- Visible armour for the front and sides of a humanoid robot's forearm, in the look of overlapping plates. Four a year, the same left and right.
- Datum: elbow axis, with the forearm hanging down.
- It is held by the forearm's two side plates: outer faces 76 mm apart, 5 mm thick, M3 threads on the arm's centre line 114 and 198 below the elbow.
- Finger drives between the plates reach 23 mm in front of the centre line and must stay clear.
- Keep 55 mm away from the elbow axis, where the joint folds, and end above the wrist, no lower than 240.
- The elbow bends forward by up to 120 degrees, and the upper arm above it twists by up to 80 either way. What the forearm folds against must stay clear: the elbow guard, 64 wide, with its top edge 54 above the elbow axis and 44.5 in front; the upper arm's cuff, 56 to 81 above the axis, whose corners sweep a radius of 53 about the arm's centre line; and the upper arm's cover over it, which sweeps 59 at its lower edge.
- The back stays open for cables.
- Loads: its own weight, and knocks from visitors' hands. Indoors, painted.

Stepped scales, with posts and screw holes across the pull, would need a costly mould, and four covers a year won't pay for one. Sintered PA12 gives the steps for nothing, survives knocks and takes paint after sanding.

The cover is an open trough about 100 mm wide. It runs from some 64 mm below the elbow at the sides, and 98 in front, to 228, and reaches 14 mm behind the centre line, so that its fixing posts are backed by wall. The cavity lies 7 mm under the nominal outside. The scales step in by up to 4.6 mm, which leaves 2.4 mm at the thinnest edge.

Four posts, 11 mm across, bridge the gap to the side plates. The screw heads sink into them and bear 4 mm from the plate, so an M3 x 8 screw uses 4 of the plate's 5 mm. The front wall stands well ahead of the finger drives. Two short creases mark the middle scale. The shape is even about its middle, so one cover fits both arms.

The top edge dips in front, so that the cover clears the upper arm in every pose. It lies 98 mm below the elbow over the middle 30 mm, and slopes up from there to 65 below at 42 mm to either side. An edge only 74 below would stand 48.4 mm from the upper arm's centre line with the elbow bent to 120 degrees. The cuff's corner reaches 53 there at a twist of about 42, so the two would collide by some 4.6 mm. At a twist of about 52 the front below that edge would also graze the upper arm's cover.

At 98 below, the edge is 44.3 mm in front of the forearm's centre line. With the elbow at 120 degrees it stands 98 x sin 60 - 44.3 x cos 60 = 62.7 mm from the upper arm's centre line, where the upper arm's cover sweeps 59.4: that leaves some 3 mm. The slopes pass the cuff at 61 mm or more, against its 53, which leaves 8. Both hold at any twist, and the finger drives' pulleys stay covered.

The model, in CadQuery:

```python
"""Forearm cover."""

import math
import cadquery as cq

BOTH = (-1, 1)
CLEAR = {2: 2.4, 2.5: 2.9, 3: 3.4, 4: 4.5, 5: 5.5, 6: 6.6}
COUNTERBORE = {2: 4.4, 2.5: 5.5, 3: 6.5, 4: 8, 5: 10}
ARMOUR_WALL = 7
ARMOUR_CORNER = 9
FOREARM_ROWS = [(-60, 47, 26, -24, 11, 14), (-96, 49, 21, -44, 24, 14), (-135, 50, 19, -49, 27, 14), (-180, 49, 18, -47, 26, 14), (-230, 47, 18, -41, 22, 14)]
FOREARM_SEAMS = [  # the first seam, the top edge, dips in front to clear the upper arm when the elbow is bent
    [(0, -98), (15, -98), (42, -65), (60, -62)],
    [(0, -107), (15, -107), (31, -89), (60, -95)],
    [(0, -162), (15, -162), (33, -142), (60, -150)],
    [(0, -218), (20, -218), (28, -226), (60, -228)],
]
FOREARM_STEPS = [(1.5, 0), (4.6, 0), (4.6, 0)]
FOREARM_NICKS = ((5, 17), -134)
NICK = (3, 1.5)
SHAFT_END = 33
FORK_T = 5
FOREARM_COVER_SCREWS = [(0, -114), (0, -198)]


def outline(points, z):
    """A closed wire at height z from corners (x, y) or (x, y, radius); the first and last are sharp."""
    corners = [cq.Vector(p[0], p[1]) for p in points]
    wire = cq.Workplane("XY", origin=(0, 0, z)).moveTo(*points[0])
    for k in range(1, len(points)):
        here = corners[k]
        if len(points[k]) == 2:
            wire = wire.lineTo(here.x, here.y)
            continue
        back, on = (corners[k - 1] - here).normalized(), (corners[k + 1] - here).normalized()
        cut = points[k][2] / math.tan(back.getAngle(on) / 2)
        start, end = here + back * cut, here + on * cut
        wire = wire.lineTo(start.x, start.y).tangentArcPoint((end.x, end.y), relative=False)
    return wire.close().val()


def mirrored(half):
    """Corners of the +x half, with those of the other half."""
    return [*half, *[(-p[0], *p[1:]) for p in reversed(half)]]


def row_at(rows, z):
    """The row at z, on a smooth curve through the rows."""
    rows = sorted(rows)
    k = max(0, min(sum(r[0] <= z for r in rows) - 1, len(rows) - 2))
    a, b, before, after = rows[k], rows[k + 1], rows[max(k - 1, 0)], rows[min(k + 2, len(rows) - 1)]
    h = b[0] - a[0]
    t = (z - a[0]) / h
    return [
        (1 + 2 * t) * (1 - t) ** 2 * a[i]
        + t * t * (3 - 2 * t) * b[i]
        + h * t * (1 - t) * ((1 - t) * (b[i] - before[i]) / (b[0] - before[0]) - t * (after[i] - a[i]) / (after[0] - a[0]))
        for i in range(len(a))
    ]


def faceted(rows, top, bottom, inset_top, inset_bottom, past=0, count=4):
    """A length of a limb's outer shape, set in by so much."""
    sections = []
    for k in range(count):
        z, half, facet, front, depth, rear = row_at(rows, top + (bottom - top) * k / (count - 1))
        inset = inset_top + (inset_bottom - inset_top) * k / (count - 1)
        corners = [
            (half - inset, rear + past),
            (half - inset, front + depth + 0.4 * inset, ARMOUR_CORNER),
            (facet - 0.4 * inset, front + inset, ARMOUR_CORNER),
        ]
        sections.append(outline(mirrored(corners), z))
    return cq.Workplane(obj=cq.Solid.makeLoft(sections))


def across(seam):
    return [*[(-x, z) for x, z in reversed(seam[1:])], *seam[1:]]


def scale_span(scale):
    return max(z for _, z in FOREARM_SEAMS[scale]) + 1, min(z for _, z in FOREARM_SEAMS[scale + 1]) - 1


def make_scale(scale):
    """One of the overlapping scales of the cover, still solid."""
    upper, lower = FOREARM_SEAMS[scale], FOREARM_SEAMS[scale + 1]
    band = cq.Workplane("XZ").polyline(across(upper) + across(lower)[::-1]).close().extrude(200, both=True)
    return faceted(FOREARM_ROWS, *scale_span(scale), *FOREARM_STEPS[scale]).intersect(band)


def nick(side, scale, span, z):
    """A short crease across the front facet of one scale."""
    top, bottom = scale_span(scale)
    (above, below), (height, depth) = FOREARM_STEPS[scale], NICK
    face = row_at(FOREARM_ROWS, z)[3] + above + (below - above) * (top - z) / (top - bottom)
    notch = [(face - depth, z + height), (face + depth, z), (face - depth, z - height)]
    return cq.Workplane("YZ", origin=(side * span[0], 0, 0)).polyline(notch).close().extrude(side * (span[1] - span[0]))


def side_rods(x, d, length):
    """Cylinders along x at the cover's screws, starting at x."""
    return cq.Workplane("YZ", origin=(x, 0, 0)).pushPoints(FOREARM_COVER_SCREWS).circle(d / 2).extrude(length)


def make_forearm_cover():
    face = SHAFT_END + FORK_T
    cover = make_scale(0).union(make_scale(1)).union(make_scale(2))
    for s in BOTH:
        cover = cover.cut(nick(s, 1, *FOREARM_NICKS))
    cover = cover.cut(faceted(FOREARM_ROWS, FOREARM_ROWS[0][0], FOREARM_ROWS[-1][0], ARMOUR_WALL, ARMOUR_WALL, past=12, count=7))
    for s in BOTH:
        cover = (
            cover.union(side_rods(s * face, 11, s * 6))
            .cut(side_rods(s * (face + 20), CLEAR[3], -s * 20))
            .cut(side_rods(s * (face + 20), COUNTERBORE[3], -s * 16))
        )
    return cover


result = make_forearm_cover()
```
